The pod's door is unlocked by a pair of small upright pins that enter its cam and turn it. Design that pin to SEMI E19.4: 3.175 ±0.025 mm in diameter, its top 9.14 mm above the port plane.

It stands in a rotating stainless hub whose top face lies 0.2 mm below the port plane. The hub is 5.8 mm thick there and has a 2.5 mm through hole for each pin, on a 26.72 mm circle. The cam's sockets are 3.4 mm wide, and pods are set down on the pins by hand.

The stiffest pod needs 1.7 N·m, shared by both pins. Take the force as high on the pin as its straight flank allows. The pin must neither work loose nor sink under a pod that lands on it. It works in ISO class 2 air at room temperature. Forty pins a year are enough.

Each pin takes 1.7 N·m / 26.72 mm = 64 N. The straight flank ends 7.75 mm above the hub, so the worst moment there is 64 x 7.75 = 496 N·mm. The weakest section is the 2.52 mm shank, at 496 / 1.57 mm³ = 316 MPa. Soft 303 could yield at that; 17-4PH, bought aged to H1025, yields at about 1,000 MPa and needs no heat treatment after turning.

The shank presses into the 2.5 mm hole with 0.02 mm of interference. It is 5 mm long, so it ends inside the hub, and its tip is tapered to start straight.

Where the shank meets the 3.175 mm body, a shoulder of 0.33 mm rests on the hub. It sets the height, 9.34 mm above the hub and so 9.14 above the port plane, and stops a landing pod from driving the pin deeper.

The nose is a full half-sphere. The socket is only 0.225 mm wider than the pin, and a square end would catch on its rim.

CAD program (CadQuery, mm):

```python
"""Latch pin. Its shoulder lies at z = 0, on the hub's top face, 0.2 mm below the port plane."""

import cadquery as cq

LATCH_PIN_D = 3.175
LATCH_PIN_H = 9.14
LATCH_HUB_SUNK = 0.2
LATCH_PIN_HOLE = 2.5
LATCH_PIN_SEAT = 5
d = LATCH_PIN_D
height = LATCH_PIN_H + LATCH_HUB_SUNK
shank = LATCH_PIN_HOLE + 0.02
length = LATCH_PIN_SEAT

# SEMI E19.4
pin = (
    cq.Workplane("XZ")
    .moveTo(0, -length)
    .lineTo(shank / 2 - 0.2, -length)
    .lineTo(shank / 2, 0.5 - length)
    .lineTo(shank / 2, 0)
    .lineTo(d / 2, 0)
    .lineTo(d / 2, height - d / 2)
    .tangentArcPoint((0, height), relative=False)
    .close()
    .revolve(360, (0, 0, 0), (0, 1, 0))
)

result = pin
```
